Soup spilled in a delivery robot's compartment must stay there, up to half a litre on a level floor, and a 15 kg load that slides toward the door on a 10 degree ramp, pressing with 26 N, must be held back too. The part closes the foot of the compartment's mouth, which is 320 mm wide with 15 mm corner radii in a flat plastic flange; the floor is 409 mm deep and rises about 4 mm inward. Taking the flange's face and the floor's edge as datum, screw heads of 7.6 mm diameter sit 13 mm below the floor at 120 mm each side of the middle, and a door strap slides past 5 mm in front of the flange. We need 4,000 a year, and the part gets wiped with household cleaners.

A flat strip across the mouth does both jobs, so it is die-cut from 2 mm ABS sheet and needs no mould. It is 320 x 18 mm with 1.5 mm corners.

Ten millimetres stand above the floor. Less the floor's rise, that holds about 316 x 409 x 7.9 mm, or 1 litre, twice what is asked, and costs little height at the mouth. The other 8 mm are bonded to the flange and end 1.2 mm above the screw heads.

With the load at the top edge, the strip bends at 26 x 10 / 213 mm³ = 1.2 MPa, which ABS carries easily. Its 2 mm leave 3 mm to the passing strap. At full mouth width the ends also lap the flange where the corners curve in, by 1 mm or more up to 9 mm above the floor, so the bond can seal there.

The model, in build123d:

```python
"""Sill. Keeps loads and spills in the compartment.
Drawn lying flat, with its height along y: z = 0 is the face on the flange, and the origin is the strip's middle, 1 mm above the floor's edge once fitted."""

import math
from build123d import *

BAY_W = 320
SILL_H, SILL_LAP, SILL_T = 10, 8, 2  # lip across each compartment's mouth


def XY(z):
    return Plane.XY.offset(z)


def sketch(plane, corners):
    """A closed outline on a plane; a corner is (u, v), or (u, v, radius) if it is rounded."""
    points, bends = [Vector(c[0], c[1]) for c in corners], []
    for k, (corner, p) in enumerate(zip(corners, points)):
        if len(corner) < 3 or not corner[2]:
            bends.append([p])
            continue
        a, b = (points[k - 1] - p).normalized(), (points[(k + 1) % len(points)] - p).normalized()
        half, r = math.acos(a.dot(b)) / 2, corner[2]
        bends.append([p + a * (r / math.tan(half)), p + (a + b).normalized() * (r / math.sin(half) - r), p + b * (r / math.tan(half))])
    edges = []
    for bend, following in zip(bends, bends[1:] + bends[:1]):
        if len(bend) == 3:
            edges.append(Edge.make_three_point_arc(*bend))
        if (following[0] - bend[-1]).length > 1e-6:
            edges.append(Edge.make_line(bend[-1], following[0]))
    face = Face(Wire(edges))
    return (face if face.normal_at().Z > 0 else -face).moved(Location(plane))


def rect(u0, u1, v0, v1, r=0, grow=0):
    """Corners of a rectangle, grown all round."""
    r = r and r + grow
    return [(u0 - grow, v0 - grow, r), (u1 + grow, v0 - grow, r), (u1 + grow, v1 + grow, r), (u0 - grow, v1 + grow, r)]


def centred(length, width, r=0, grow=0, u=0, v=0):
    return rect(u - length / 2, u + length / 2, v - width / 2, v + width / 2, r, grow)


SILL = centred(BAY_W, SILL_H + SILL_LAP, 1.5)
outline = SILL
t = SILL_T

with BuildPart() as flat:
    extrude(sketch(XY(0), outline), t)

result = flat.part
```
